Two of these side walls hang a tilting cradle on its 12 mm hinge pin. From the mast's axis and the underside of the cradle's beam, the pin is 88 mm ahead and 21.6 mm below; between the walls a bent sheet runs from 111 mm ahead to 30 mm behind, with an end wall 75 mm deep in front and an outside bend radius of 6.1 mm. The walls' outer faces are 30 mm from the axis, the mast's cap lies 50 mm below the beam, and the level cradle rocks 10 degrees sideways about a line 25.6 mm below the beam; an 8 mm stud also crosses under one wall's line, 18 mm behind and 27 mm below. The pin turns 18 mm below the top of a head 52.5 mm wide, which stands between the walls and ends 27 mm behind the axis. A gusset 43 mm deep, under the beam, is welded to each wall's outer face 13 mm ahead of the axis. Each wall takes about 1 kN at the pin, and 4,800 are needed a year.

The front must be deep and the rest must keep clear of the mast, so the lower edge steps upward to the rear.

In front the wall is 75 mm deep, to close the end wall, and its 6.1 mm corners match the bend. Over the mast it is 43 mm deep. Rocked by 10 degrees, that edge comes down to 25.6 + 17.4 cos 10° + 30 sin 10° = 48 mm, just above the cap at 50 mm. At the rear it is 22 mm deep and passes over the stud by about 1 mm.

The wall is 3.04 mm S235, laser-cut. The 12.3 mm hole has 15 mm of metal above it, and the pin bears with 1,000 / (12 x 3.04) = 27 MPa. It is welded to the bent sheet and powder-coated with the cradle.

CAD program (FreeCAD, mm):

```python
"""Tilt cheek."""

import FreeCAD as App
import Part
from FreeCAD import Vector

T = 3.04
PLAY = 0.3  # between painted faces that turn on each other
HEAD_BACK = 27
HINGE_Y, HINGE_DROP, HINGE_HOLE = -88, 18, 12.3  # ISO 2341 pin of 12
BODY_H = 75
BODY_NOSE = 20
GUSSET_H = 43
GUSSET_Y = -13
RELIEF_Y = -28
BODY_RISE = HINGE_DROP + T + 2 * PLAY  # over its pin: the level body rests on the head's rear edge only

BODY_FRONT, BODY_BACK = HINGE_Y - BODY_NOSE - T, HEAD_BACK + 3

corners = [(BODY_FRONT, 0), (BODY_FRONT, -BODY_H), (BODY_FRONT + 30, -BODY_H), (RELIEF_Y, -GUSSET_H), (GUSSET_Y + 4, -GUSSET_H),
           (6, -22), (BODY_BACK, -22), (BODY_BACK, 0)]

outline = Part.makePolygon([Vector(x, y, 0) for x, y in corners + corners[:1]])
cheek = Part.Face(outline).extrude(Vector(0, 0, T))
cheek = cheek.makeFillet(2 * T, [e for e in cheek.Edges if e.BoundBox.ZLength > T / 2])

hole = Part.makeCylinder(HINGE_HOLE / 2, T + 2, Vector(HINGE_Y, -BODY_RISE, -1))
result = cheek.cut(hole)
Part.show(result)
```
